In a drone's motor the propeller pulls the 15 mm shaft upward with 235 N, and this piece keeps it in its bearings. It bears on the underside of the lower bearing's inner ring, which is 19.2 mm across with a 15 mm bore. The shaft ends 0.5 mm above that face, with an M6 thread in its centre. A circlip's lugs leave 20.2 mm of free diameter around the piece, and a fixed lid lies 6 mm below the ring. It turns with the shaft at up to 5,000 rpm, in damp air with spray in it. Yearly need: 1,200.

A thick washer does this job. It is 19 mm across, so it covers the inner ring without touching the outer one, and it passes the circlip's lugs with 0.6 mm to spare.

Because the shaft stops 0.5 mm short, the washer presses on the ring and never on the shaft's end. Tightening the screw therefore clamps the bearing. The lift spreads over the ring's face, π/4 x (19² - 15²) = 107 mm², at about 2 MPa.

Height is the tight limit. An M6 cap head alone is 6 mm high and would strike the lid. I countersink the washer for a flat head, 13.4 mm across at the face, and make it 5 mm thick. The head then lies flush, 1 mm clear of the lid, with 1.6 mm of straight hole left above the cone.

It is turned from 303 stainless bar, tumbled and passivated, since it sits where moisture collects.

The model, in OpenSCAD:

```openscad
// Shaft retainer. z = 0 is its lower face, where the screw's head lies flush;
// the bearing's inner ring lies on the upper face, z = 5.

$fn = 96;

SHAFT_COLLAR_D = 19;
RETAINER_T = 5;

head = 13.44 / 2;  // M6, ISO 10642
hole = 6.6 / 2;    // M6, ISO 273 medium

rotate_extrude()
    polygon([
        [head, 0],
        [SHAFT_COLLAR_D / 2 - 0.4, 0],
        [SHAFT_COLLAR_D / 2, 0.4],
        [SHAFT_COLLAR_D / 2, RETAINER_T],
        [hole, RETAINER_T],
        [hole, head - hole]
    ]);
```
